Sixteen a year are wanted of a small bearing for the sprocket shafts of a prosthetic hand. Each of the four shafts runs in two of them, one in each cheek of an aluminium block.

- Shaft: hardened, ground to 4.00 mm.
- Cheek: 4.2 mm thick, bored 6.00 mm. The outer face may be counterbored to suit.
- Inside the cheeks a sprocket hub turns with 0.1 mm to spare at each end, so nothing may stand out there.
- Outside, a ratchet wheel or a washer turns 0.25 mm from the cheek, and must rub on the bearing and not on the aluminium. The wheel turns round an 8 mm step of the shaft on a roller clutch, 8 mm inside and 12 mm outside, whose end is flush with the wheel's face toward the cheek.
- Motion: swings of up to 160°, 500 times a day, greased.
- Load: up to 120 N on one bearing, when the finger is locked.

Slow swings under grease suit a plain bush, and a ball bearing would hardly fit between a 4 mm shaft and a 6 mm bore. Phosphor bronze runs well on a hardened shaft. The pressure is 120 / (4 × 4.4) = 6.8 MPa, which is modest for it.

The bush is turned with seat and bore in one chucking, so that they are concentric. The seat is 6.03 mm, a 0.03 mm press in the cheek. The bore is made 4.07 mm because pressing in closes it by about 0.02 mm.

A flange of 8.5 × 0.8 mm takes the end thrust. Sunk 0.6 mm into the cheek, it stands 0.2 mm proud, so the wheel outside touches bronze first. Flange and clutch overlap by only 0.25 mm all round, so the flange's outer edge is broken by 0.05 mm at most. The whole length is 4.4 mm, which brings the inner end flush with the cheek. A 0.3 mm chamfer there leads it into the bore.

The model, in build123d:

```python
"""Shaft bush."""

from build123d import *

PRESS = 0.03
LEAD_IN = 0.3
CHANNEL = 6.6
BUSH_OD, BUSH_FLANGE_D, BUSH_FLANGE_T, BUSH_PROUD, BUSH_BORE = 6, 8.5, 0.8, 0.2, 4.07  # the bore closes by 0.02 as the bush is pressed in
FINGER_W = 15


def turned_part(*points):
    """A solid of revolution about Z from its half section (radius, z)."""
    with BuildPart() as part:
        with BuildSketch(Plane.XZ):
            Polygon(*points, align=None)
        revolve(axis=Axis.Z)
    return part.part


BUSH_L = (FINGER_W - CHANNEL) / 2 + BUSH_PROUD
seat = BUSH_OD + PRESS
bore = BUSH_BORE
length = BUSH_L
flange = BUSH_FLANGE_D
flange_t = BUSH_FLANGE_T

r = seat / 2

result = turned_part((bore / 2, 0), (flange / 2, 0), (flange / 2, flange_t), (r, flange_t), (r, length - LEAD_IN), (r - LEAD_IN, length), (bore / 2, length))
```
